- Takes the turn of a folding handle through a cabinet door to the latch cam.
- Datum: spindle axis, door's outer face; z out.
- Dish: bore 16.6 at z 3, narrowing to 16.2 at the hub's end, z -15.2. Seal against rain here. A wave spring, 0.6 high, lies on the floor at z 3. Behind the hub: a 0.3 shim ring, then a DIN 471 circlip for a 16 shaft, 1 thick.
- Dish's stops: faces at y -5, from x ±11.9 outwards, up to z 7.5; stop the spindle at ±90°.
- Lever: cheeks at x ±10.6, on a 4 mm sprung pin at z 16.5. Lifted 40°, its heel lands at z 8, about 11.5 from the axis.
- Cam: 8 mm square hole, 2.5 to 5 thick, front at z -17.6; then a 2 mm washer with an 8.2 square hole and an M8 nut, 8 high.
- Nothing beyond z -40.
- Loads: 5 Nm working, 10 Nm at the stops, 1.2 kN from the heel.
- Outdoors; 50,000 a year.

Ears, lug, journal and square in one piece suit zinc die casting. Only the fits are machined: journal, grooves and thread are turned, the square milled, the pin hole drilled. Nickel over copper protects it.

The square is milled to 7.9 so that it enters the cam when plated. At 5 Nm it sees 5,000/(0.208 x 7.9³) = about 49 MPa. It is 4 long: with a 2.5 cam the washer slides onto it and still stands 0.5 proud, so the nut always clamps. With a 5 cam the stack ends at z -32.6 and the stud at -34.

The journal tapers with the bore for 0.2 of play. A groove of 14.1 squeezes a 1.5 O-ring by about 24%, and a circlip behind the hub holds the spindle in.

The lug is 10 wide, so its side meets a stop at y -5 exactly at 90°. The ears are 4.6 thick at their roots. A cored hole from the front thins the journal and ends short of the stud.

CAD program (OpenSCAD, mm):

```openscad
// Spindle.

$fn = 96;

DRAFT = 1;
HUB_END = -15.2;
FINE_DRAFT = 0.6;
PIN_Z = 16.5;
PIN_D = 4;
CHEEK_X = 10.5;
DISC_D = 25;
DISC_Z = 3.6;
DISC_TOP = 8;
STOP_W = 10;
STOP_L = 14.9;
STOP_FILLET = 0.6;
EAR_T = 4.6;
EAR_R = 5;
JOURNAL = 16;
JOURNAL_END = -17.6;
CORE = [[4.8, DISC_TOP], [4, -12], [2, -14], [1.7, -18.5]];
JOURNAL_ROOT = JOURNAL + 2 * (DISC_Z - HUB_END) * tan(FINE_DRAFT);
RING_Z = -6;
SHIM_T = 0.3;
SQUARE = 8;
SQUARE_R = 0.5;
SQUARE_END = JOURNAL_END - 4;
CAM_PLAY = 0.1;  // comes off the square, so that it enters a cam's 8 mm hole when plated
STUD = 8;
STUD_END = -34;
STUD_CORE = [3, 7];  // diameter and depth of a cored hole in its tip, beyond the threads that bear most

// diameter, upper edge, width
RING_GROOVE = [14.1, RING_Z + 1, 2];
CLIP_GROOVE = [15.2, HUB_END - SHIM_T + 0.1, 1.1];
RELIEF = [6.4, SQUARE_END, 2];

eps = 0.01;
r = JOURNAL / 2;
stud_r = STUD / 2;

function arc(c, r, a0, a1, n = 24) =
    r == 0 ? [c] : [for (i = [0:n]) let (a = a0 + (a1 - a0) * i / n) c + r * [cos(a), sin(a)]];

// A disc with its stop.
module head() {
    // drafted like the dish's stops, so that they meet face to face
    disc_r = DISC_D / 2;
    x = STOP_W / 2;
    fillet_x = x + STOP_FILLET;
    fillet_y = sqrt(pow(disc_r + STOP_FILLET, 2) - pow(fillet_x, 2));
    h = DISC_TOP - DISC_Z;
    d = h * tan(DRAFT);

    translate([0, 0, DISC_Z]) {
        cylinder(h = h, r1 = disc_r - d, r2 = disc_r, $fn = 192);

        translate([0, 0, h])
            mirror([0, 0, 1])
                linear_extrude(h, scale = [(x - d) / x, (STOP_L - d) / STOP_L])
                    translate([-x, 0])
                        square([STOP_W, STOP_L]);

        // fillets between the stop and the disc
        difference() {
            linear_extrude(h)
                polygon([[0, 0], [fillet_x, fillet_y], [-fillet_x, fillet_y]]);
            for (sx = [1, -1])
                translate([sx * fillet_x, fillet_y, -eps])
                    cylinder(
                        h = h + 2 * eps,
                        r1 = STOP_FILLET + (h + eps) * tan(DRAFT),
                        r2 = STOP_FILLET - eps * tan(DRAFT)
                    );
        }
    }
}

// A drafted ear seen from one side, with fillets at its root and its top.
module ear_profile(w, top_r = 0) {
    h = PIN_Z + EAR_R - DISC_TOP;
    taper = 1.2;
    root_r = 0.5;
    root_x = w / 2 + root_r * (1 / cos(taper) - tan(taper));
    top_x = w / 2 - (h - top_r) * tan(taper) - top_r / cos(taper);
    side = concat(
        [[root_x, -1]],
        arc([root_x, root_r], root_r, 270, 180 + taper),
        arc([top_x, h - top_r], top_r, taper, 90)
    );
    polygon(concat(side, [for (i = [len(side) - 1:-1:0]) [-side[i][0], side[i][1]]]));
}

module ear() {
    intersection() {
        rotate([90, 0, 0])
            linear_extrude(4 * EAR_R, center = true)
                ear_profile(EAR_T);
        rotate([90, 0, 90])
            linear_extrude(2 * EAR_T, center = true)
                ear_profile(2 * EAR_R + 0.4, EAR_R - 0.4);
    }
}

// A disc with its stop and two ears.
module disc_with_ears() {
    head();
    for (sx = [1, -1])
        translate([sx * (CHEEK_X - EAR_T / 2), 0, DISC_TOP])
            ear();
}

// turned: journal, stud and grooves
module journal() {
    difference() {
        rotate_extrude()
            polygon([
                [0, DISC_Z + eps], [JOURNAL_ROOT / 2, DISC_Z + eps], [JOURNAL_ROOT / 2, DISC_Z],
                [r, HUB_END], [r, JOURNAL_END + 0.3],
                [r - 0.3, JOURNAL_END], [0, JOURNAL_END]
            ]);
        for (g = [RING_GROOVE, CLIP_GROOVE])
            translate([0, 0, g[1] - g[2]])
                difference() {
                    cylinder(h = g[2], r = JOURNAL);
                    translate([0, 0, -eps])
                        cylinder(h = g[2] + 2 * eps, d = g[0]);
                }
    }
}

module stud() {
    relief_r = RELIEF[2] / 2;
    stud_l = SQUARE_END - STUD_END;
    translate([0, 0, SQUARE_END])
        rotate_extrude()
            difference() {
                polygon([
                    [0, 0], [stud_r, 0], [stud_r, 0.8 - stud_l],
                    [stud_r - 0.8, -stud_l], [0, -stud_l]
                ]);
                translate([RELIEF[0] / 2 + relief_r, -relief_r])
                    circle(relief_r);
            }
}

// milled: the square
module square_shank() {
    translate([0, 0, SQUARE_END])
        linear_extrude(JOURNAL_END - SQUARE_END + eps)
            offset(r = SQUARE_R)
                square(SQUARE - CAM_PLAY - 2 * SQUARE_R, center = true);
}

module core() {
    fillet_r = 1.2;
    end = CORE[3][1];
    top = CORE[0] + 0.1 * (CORE[0] - CORE[1]);  // runs on above the disc
    rotate_extrude()
        intersection() {
            translate([0, end - 1])
                square([CORE[0][0] + 1, DISC_TOP - end + 2]);
            offset(r = -fillet_r) offset(delta = fillet_r)
                offset(r = fillet_r) offset(delta = -fillet_r)
                    polygon([
                        top, CORE[1], CORE[2], CORE[3],
                        [-CORE[3][0], CORE[3][1]], [-CORE[2][0], CORE[2][1]],
                        [-CORE[1][0], CORE[1][1]], [-top[0], top[1]]
                    ]);
        }
}

module stud_core() {
    taper = 3;
    translate([0, 0, STUD_END - eps])
        cylinder(
            h = STUD_CORE[1] + eps,
            r1 = STUD_CORE[0] / 2 + eps * tan(taper),
            r2 = STUD_CORE[0] / 2 - STUD_CORE[1] * tan(taper)
        );
}

module cross_pin() {
    translate([0, 0, PIN_Z])
        rotate([0, 90, 0])
            cylinder(h = 2 * DISC_D, d = PIN_D, center = true);
}

difference() {
    union() {
        disc_with_ears();
        journal();
        square_shank();
        stud();
    }
    core();
    stud_core();
    cross_pin();
}
```
